- Joins a forward arm to the left front post of a bench rig. The arm carries one end of a roller.
- Post: vertical pipe, 21.34 mm outside. The joint goes on from its top and stands on another connector that ends 38.1 mm above the bench.
- Arm: horizontal pipe of the same size, running fore and aft. Its axis is 26 mm outboard of the post's axis and 61.9 mm above the bench. It passes the post on both sides.
- The next connector up the post may come down to 155 mm.
- Load: up to 50 N down on the arm, up to 260 mm ahead of the post.
- Dry, indoors. One piece in all.

Two pipes pass at right angles with 26 mm between axes, so the joint is a channel on the post and a closed tube beside it, printed as one piece in PETG. Both bores are 21.7 mm, which leaves a 4.3 mm web between them.

The channel is 38.1 mm long and rests on the connector below, which takes the downward load. It is a C, open on the side away from the arm, with a mouth narrower than the pipe. Printed with the C upright, it doesn't flex across its layers.

The arm's tube is 28.6 mm long. The moment is 50 × 260 = 13 N m, a couple of about 680 N at 19 mm, or some 4.5 MPa at the tube's ends. The price of a short tube is droop: 0.36 mm of play over 28.6 mm lets the arm drop about 3 mm at the roller until its screws hold it. Holes of 4 mm take self-drilling screws into both pipes.

The part in CadQuery (millimetres):

```python
"""Short crossing.

The origin is on the post's axis, level with the arm's axis. In use x points outboard, y rearward and z down.
"""

import math
import cadquery as cq

OCTAGON = 28.6
HALF = OCTAGON / 2
FLAT = HALF * math.tan(math.radians(22.5))  # half the width of one face
SOCKET_D = 21.7
GRIP = 38.1  # length of pipe in a socket or channel
HOLE_D = 4
HOLE_PITCH = 12.7
HOLES = [HOLE_PITCH * (k + 0.5) for k in range(3)]  # along a grip
CHANNEL_HOLES = [h - HALF for h in HOLES]
CROSSING_OFFSET = 26  # between the axes of two pipes that cross
LEAD_IN = 0.6


def bore(mouth, d, depth):
    """A bore along the y of its mouth, with a lead-in at each open end."""
    r = d / 2
    return (
        mouth.polyline(
            [
                (0, 0),
                (r + LEAD_IN, 0),
                (r, LEAD_IN),
                (r, depth - LEAD_IN),
                (r + LEAD_IN, depth),
                (0, depth),
            ]
        )
        .close()
        .revolve(360, (0, 0), (0, 1))
    )


# The octagon less its three faces toward -x: bored, it is a C that slides on from the pipe's end.
channel = (
    cq.Workplane("XY", origin=(0, 0, -HALF))
    .polyline([(-FLAT, -HALF), (FLAT, -HALF), (HALF, -FLAT), (HALF, FLAT), (FLAT, HALF), (-FLAT, HALF)])
    .close()
    .extrude(GRIP)
)
web = cq.Workplane("XY").box(CROSSING_OFFSET, OCTAGON, OCTAGON, centered=(False, True, True))
cross_tube = (
    cq.Workplane("XY", origin=(CROSSING_OFFSET, 0, 0))
    .box(OCTAGON, OCTAGON, OCTAGON)
    .edges("|Y")
    .chamfer(HALF - FLAT)
)

# Screw holes through the walls
channel_holes = (
    cq.Workplane("XZ", origin=(0, HALF + 1, 0))
    .pushPoints([(0, h) for h in CHANNEL_HOLES])
    .circle(HOLE_D / 2)
    .extrude(OCTAGON + 2)
)
crossing_holes = (
    cq.Workplane("XY", origin=(CROSSING_OFFSET, 0, -HALF - 1))
    .circle(HOLE_D / 2)
    .extrude(OCTAGON + 2)
)
outboard_hole = (
    cq.Workplane("YZ", origin=(CROSSING_OFFSET, 0, 0))
    .circle(HOLE_D / 2)
    .extrude(HALF + 1)
)

result = (
    channel.union(web)
    .union(cross_tube)
    .cut(bore(cq.Workplane("XZ", origin=(0, 0, -HALF)), SOCKET_D, GRIP))
    .cut(bore(cq.Workplane("XY", origin=(CROSSING_OFFSET, -HALF, 0)), SOCKET_D, OCTAGON))
    .cut(channel_holes)
    .cut(crossing_holes)
    .cut(outboard_hole)
)
```
